- Binds six motor coils into a thin blade, and the blade into an aluminium bar that takes thrust and heat.
- Datum: the floor of the bar's groove, at mid-length and mid-height. y runs out of the groove.
- Bar: 150 mm long; groove 5.2 mm high, 8 mm deep. Behind its floor, 8 mm holes run 14 mm to the bar's back, at x ±12, ±36, ±60 and −48.
- Coils: 21.5 × 34 × 4.4 mm, at x ±12, ±36, ±60, y 3 to 37. Two 0.8 mm terminals from each leave through the holes. A glass laminate former, 4.5 × 17 × 4.4 mm, fills the eye of each coil, so no resin goes there.
- Thermistor bead, 2.4 mm, at x −48, y 11.5.
- Insulating skins, 0.3 mm thick, cover both faces and are cut to the blade's outline.
- The blade runs in a 6 mm magnet gap that is closed at y 40.
- Thrust: 67.5 N peak. About 8 W of heat; coils below 100 °C.
- Make 200 a year.

The resin has to fill narrow gaps round wire without bubbles, so this is epoxy cast under vacuum, with coils, terminals, bead, skins and bar already in the mould.

- Thickness 4.4 mm, flush with the coils. The skins bring the blade to 5 mm and leave 0.5 mm to each magnet row.
- Width 39 mm: 1 mm clear of the closed side of the gap, with 2 mm of resin beyond the coils.
- Length 148 mm: 3.25 mm of resin past the end coils, and just inside the bar's length.
- The coils reach 5 mm into the groove, so their heat has a short way to the bar.
- Resin rises 12 mm into the seven holes. It insulates the terminals and keys the blade to the bar: where the seven columns join the 4.4 mm blade, each has about 33 mm², so 67.5 N makes 0.3 MPa in shear, even without the groove's bond. The last 2 mm stay empty below the bar's face.

The model, in CadQuery:

```python
"""Coil casting. The origin is the blade's centre, and y runs into the bar's groove, whose floor is at y 19.5."""

import cadquery as cq

POLE_PITCH = 18
COILS, COIL_PITCH = 6, POLE_PITCH * 4 / 3  # three coils span four poles
COIL_W, COIL_L, COIL_T, COIL_LEG, EYE_R, COIL_Y = 21.5, 34, 4.4, 8.5, 0.5, -3
BLADE_L = 148
BLADE_W = 39
BLADE_Y = -2.5
BEAD_D = 2.4
BEAD_Y = 5.5
LEAD_D = 0.4
LEAD_L = 28.5
LEAD_PITCH = 1.6
PIN_D, PIN_L, PIN_PITCH = 0.8, 20, 3
PIN_WAY = 8
WAY_FILL = 12


def row(count, pitch, middle=0):
    return [middle + (i - (count - 1) / 2) * pitch for i in range(count)]


COIL_X = row(COILS, COIL_PITCH)
PIN_X = [x for coil in COIL_X for x in row(2, PIN_PITCH, coil)]
BEAD_X = COIL_X[0] + COIL_PITCH / 2
WAY_X = sorted([BEAD_X, *COIL_X])


def make_coil_terminals():
    return (
        cq.Workplane("XZ", origin=(0, COIL_Y - BLADE_Y + COIL_L / 2, 0))
        .pushPoints([(x, 0) for x in PIN_X])
        .circle(PIN_D / 2)
        .extrude(-PIN_L)
    )


BEAD_PLACE = (BEAD_X, BEAD_Y - BLADE_Y, 0)


def make_thermistor():
    leads = (
        cq.Workplane("XZ", origin=BEAD_PLACE)
        .pushPoints([(x, 0) for x in row(2, LEAD_PITCH)])
        .circle(LEAD_D / 2)
        .extrude(-LEAD_L)
    )
    return cq.Workplane("XY", origin=BEAD_PLACE).sphere(BEAD_D / 2).union(leads)


terminals, thermistor = make_coil_terminals(), make_thermistor()

# the resin rises in the bar's pin ways
ways = (
    cq.Workplane("XZ", origin=(0, BLADE_W / 2, 0))
    .pushPoints([(x, 0) for x in WAY_X])
    .circle(PIN_WAY / 2)
    .extrude(-WAY_FILL)
)

coils = (
    cq.Workplane("XY")
    .pushPoints([(x, COIL_Y - BLADE_Y) for x in COIL_X])
    .rect(COIL_W, COIL_L)
    .extrude(COIL_T / 2, both=True)
    .edges("|Z")
    .fillet(EYE_R + COIL_LEG)
)

result = (
    cq.Workplane("XY")
    .box(BLADE_L, BLADE_W, COIL_T)
    .union(ways)
    .cut(coils)
    .cut(terminals)
    .cut(thermistor)
)
```
